- Carries a solenoid vacuum valve at the foot of a moving ram.
- Datum: the ram's front edge, at the flat right side of its steel tube. The wall is 5 mm thick and closed behind; the corner radius is 10 mm.
- The valve's middle must stand 26 mm in front of the datum, so that its hoses clear a cover. Its flat back has two M5 threads, 9 mm deep, one above the other, 24 mm apart.
- A box on the ram's front ends 10 mm inside the plane of the right side. On the right side itself, a duct starts 71 mm behind the datum.
- Valve and coil weigh 1 kg. One hose joins the valve 62 mm above its middle; two more leave to the front, from mouths 58 mm below the middle and 40 mm in front of it. Allow for a 100 N sideways tug on a hose.
- Moves with the ram all day in wood dust.
- 60 a year.

Most of the valve's back has no ram behind it, so the simplest carrier is a flat plate that overhangs the ram's front edge.

I laser-cut it from 4 mm S235, 118 x 50 mm, and powder-coat it. Two M5 screws hold it to threads in the ram's wall, 16 and 56 mm behind the edge, clear of the corner radius. The plate ends 4 mm short of the duct. The valve's two screws come from behind, through the overhang. Button heads stand less than 3 mm proud there and stay clear of the box.

A 100 N tug at the mouth of a front hose acts 82 mm in front of the nearer ram screw and 58 mm below it. Through that hole 44.5 mm of width is left, so the bending stress is 8200 / 119 = 69 MPa. The twist of 5800 N mm adds about 27 MPa of shear. Together that is √(69² + 3 × 27²) = 83 MPa, and S235 yields at 235 MPa.

All four holes are 5.5 mm, and M5 x 10 screws suit both joints. The valve is best joined to the plate on the bench.

The model, in FreeCAD:

```python
"""Valve plate. The origin is the valve's middle, 26 mm in front of the ram's edge; x points to the rear, y up, and z = 0 lies on the ram's side."""

import FreeCAD as App
import Part
from FreeCAD import Vector

VALVE_PLATE = (118, 50, 4)
CLEAR = {4: 4.5, 5: 5.5, 6: 6.6, 8: 9, 10: 11, 12: 13.5, 16: 17.5}


def holes(shape, points, d, depth):
    """Holes up from the XY plane."""
    return shape.cut([Part.makeCylinder(d / 2, depth, Vector(x, y, 0)) for x, y in points])


def slab(w, h, z0, z1, r, x=0, y=0):
    """A plate with round corners."""
    box = Part.makeBox(w, h, z1 - z0, Vector(x - w / 2, y - h / 2, z0))
    corners = [e for e in box.Edges if e.BoundBox.ZLength > (z1 - z0) / 2]
    return box.makeFillet(r, corners)


VALVE_SCREWS, VALVE_PLATE_SCREWS = [(0, -12), (0, 12)], [(42, 0), (82, 0)]

w, h, t = VALVE_PLATE
part = slab(w, h, 0, t, 5, w / 2 - 25)
part = holes(part, VALVE_PLATE_SCREWS + VALVE_SCREWS, CLEAR[5], t)

result = part
Part.show(result)
```
